Please design the large gear of a middle reduction stage in a small, grease-filled gearbox. Its mate is a hardened pinion with 13 teeth, module 0.5, pressure angle 20° and profile shift +0.4. The axes are parallel and 12.75 mm apart, and the stage should reduce by about 2.9.

The gear is pressed on a knurled steel seat, 5.53 mm in diameter and 4 mm long, against a shoulder at z = 0. The pinion's teeth span z -0.5 to 4. Another gear turns below z -0.5, and a spacer bears on the end of the seat at z 4. A 6 mm shaft stands 14.1 mm from your axis, and the case wall comes within 10.27 mm of it, so stay inside a radius of 10.27 mm.

Torque is 0.49 N m at 131 rpm, with peaks of 0.72 N m, in short runs and both directions. 50,000 a year.

The centre distance fixes the sum of teeth at 2 × 12.75/0.5 = 51. That leaves 38 for this gear and a ratio of 2.92. A profile shift of -0.4 balances the pinion's, so the centre distance stays standard. The tips reach 9.8 mm, 0.47 mm clear of the case wall and 1.3 mm clear of the neighbouring shaft.

At a peak of 0.72 N m the tooth force is 76 N. On a face 3.5 mm wide that is 76/(3.5 × 0.5 × 0.35) = 124 MPa at the root. Hardened sintered steel carries this, and 3.5 mm fits on the 4 mm seat.

At 50,000 a year a pressing tool is cheaper than cutting 38 teeth in every blank. The gear is therefore a plain disc of one level, with no hub or pockets. After hardening, the bore is ground to 5.50 mm for its press fit. A 0.3 mm lead-in at both ends starts it straight on the knurl, whichever way round it is fed.

The model, in CadQuery:

```python
"""Middle gear."""

import math
import cadquery as cq

FINE_MODULE = 0.5
PRESSURE_ANGLE = 20
SHIFT = 0.4
BACKLASH = 0.08
MIDDLE_TEETH = 38
MIDDLE_W = 3.5
BREAK = 0.3
GEAR_BORE = 5.5


def turned(points):
    """Revolves a polygon of (radius, z) about z."""
    return cq.Workplane("XZ").polyline(points).close().revolve(360, (0, 0, 0), (0, 1, 0))


def polar(r, angle):
    return r * math.cos(math.radians(angle)), r * math.sin(math.radians(angle))


def gear_outline(module, teeth, shift, backlash=BACKLASH):
    """Involute teeth with round roots; the first one points along x."""
    angle = math.radians(PRESSURE_ANGLE)
    pitch = module * teeth / 2
    base, tip, root = pitch * math.cos(angle), pitch + module * (1 + shift), pitch - module * (1.25 - shift)
    involute = lambda a: math.tan(a) - a
    half = lambda r: math.degrees((module * (math.pi / 2 + 2 * shift * math.tan(angle)) - backlash / 2) / (2 * pitch) + involute(angle) - involute(math.acos(min(base / r, 1))))
    foot = root + module / 5
    radii = [foot + (tip - foot) * k / 5 for k in range(6)]
    outline = cq.Workplane("XY").moveTo(*polar(foot, -half(foot)))
    for k in range(teeth):
        at, step = 360 * k / teeth, 360 / teeth
        outline = (
            outline
            .spline([polar(r, at - half(r)) for r in radii[1:]], includeCurrent=True)
            .threePointArc(polar(tip, at), polar(tip, at + half(tip)))
            .spline([polar(r, at + half(r)) for r in radii[-2::-1]], includeCurrent=True)
            .threePointArc(polar(root, at + step / 2), polar(foot, at + step - half(foot)))
        )
    return outline.close()


def bore_through(d, high, lead=BREAK):
    """A bore along z with a lead-in at each end."""
    return turned([(0, 0), (d / 2 + lead, 0), (d / 2, lead), (d / 2, high - lead), (d / 2 + lead, high), (0, high)])


result = (
    gear_outline(FINE_MODULE, MIDDLE_TEETH, -SHIFT)
    .extrude(MIDDLE_W)
    .cut(bore_through(GEAR_BORE, MIDDLE_W))
)
```
